On a robot's brushing head a coating gauge of about 0.14 kg is held by a clip with one M6 screw, and this part carries the clip and must not yield when the gauge presses on the work with 20 N. Measured from the robot's flange face, forward and up from the tool axis, the clip's screw belongs 101 mm forward and 208 mm up; the mounting face lies beside the axis and has two M6 threads 7 mm forward, 14 mm above and below it. The spindle motor next to it reaches 150 mm up, but stays 22 mm away sideways; the gauge presses parallel to the mounting face, 17.5 mm off it on the motor's side, brushing dust is about, and 1,500 are needed a year.

Both ends lie in one plane and the force runs parallel to it, so a flat plate cut on edge is stiff where it matters and needs no bend. The outline runs up from the two screws, leans forward past the motor's top and ends at the clip.

It is 8 mm thick and nowhere narrower than about 21 mm, where the second moment is 8 x 21³ / 12 = 6,200 mm⁴. Even at that width throughout, 20 N crosswise at 194 mm above the upper screw would move the end by only about 0.1 mm. The gauge also presses 21.5 mm beside the plate's middle. Those 0.43 N m bend it sideways, where the second moment is only 21 x 8³ / 12 = 900 mm⁴, but that moves the end by no more than about 0.13 mm and stresses the plate by 2 N/mm². The foot's screws, 28 mm apart, would hold the crosswise force's moment of about 4 N m with 140 N each.

The clip's M6 thread is cut straight through the plate: 8 mm of thread in 7075-T6 is enough for a clip and saves a nut.

The laser cuts the outline and both 6.6 mm holes. The thread is drilled and tapped afterwards, then the arm is tumbled and painted.

The model, in FreeCAD:

```python
"""Gauge arm, lying flat: x runs forward from the flange's face, y up from the tool axis, and the mounting face is at z = 8."""

import math
import FreeCAD as App
import Part
from FreeCAD import Vector

CLEARANCE = {3: 3.4, 4: 4.5, 5: 5.5, 6: 6.6, 8: 9, 10: 11, 12: 13.5, 16: 17.5}
TOOL_SHEET = 8
ADAPTER_TAPS = [(7, -14), (7, 14)]
GAUGE_ARM = [(-4, -26, 4), (26, -26, 4), (26, 61, 6), (48, 72, 6), (45, 140, 10), (82, 170, 8), (116, 214, 6), (98, 226, 6),
             (74, 194, 6), (52, 190, 8), (6, 140, 10), (12, 76, 10), (-4, 56, 10)]
GAUGE_CLAMP_AT = (101, 208)
GAUGE_TAP = 6


def corners(points):
    """Each corner (x, y, radius) of a closed outline as (start, middle, end) of its arc."""
    for k, corner in enumerate(points):
        p, a, b = (Vector(q[0], q[1], 0) for q in (corner, points[k - 1], points[(k + 1) % len(points)]))
        r = corner[2]
        u, v = (a - p).normalize(), (b - p).normalize()
        half, inward = math.acos(u.dot(v)) / 2, (u + v).normalize()
        centre = p + inward * (r / math.sin(half))
        yield p + u * (r / math.tan(half)), centre - inward * r, p + v * (r / math.tan(half))


def outline(points):
    """A face of straight lines and rounded corners."""
    arcs, edges = list(corners(points)), []
    for (start, middle, end), following in zip(arcs, arcs[1:] + arcs[:1]):
        edges.append(Part.Arc(start, middle, end).toShape())
        edges.append(Part.makeLine(end, following[0]))
    return Part.Face(Part.Wire(edges))


def hole(d, spot):
    """What a through hole takes away."""
    return Part.makeCylinder(d / 2, TOOL_SHEET + 2, Vector(spot[0], spot[1], -1))


arm = outline(GAUGE_ARM).extrude(Vector(0, 0, TOOL_SHEET))
for spot in ADAPTER_TAPS:
    arm = arm.cut(hole(CLEARANCE[6], spot))
arm = arm.cut(hole(GAUGE_TAP, GAUGE_CLAMP_AT))

result = arm
Part.show(result)
```
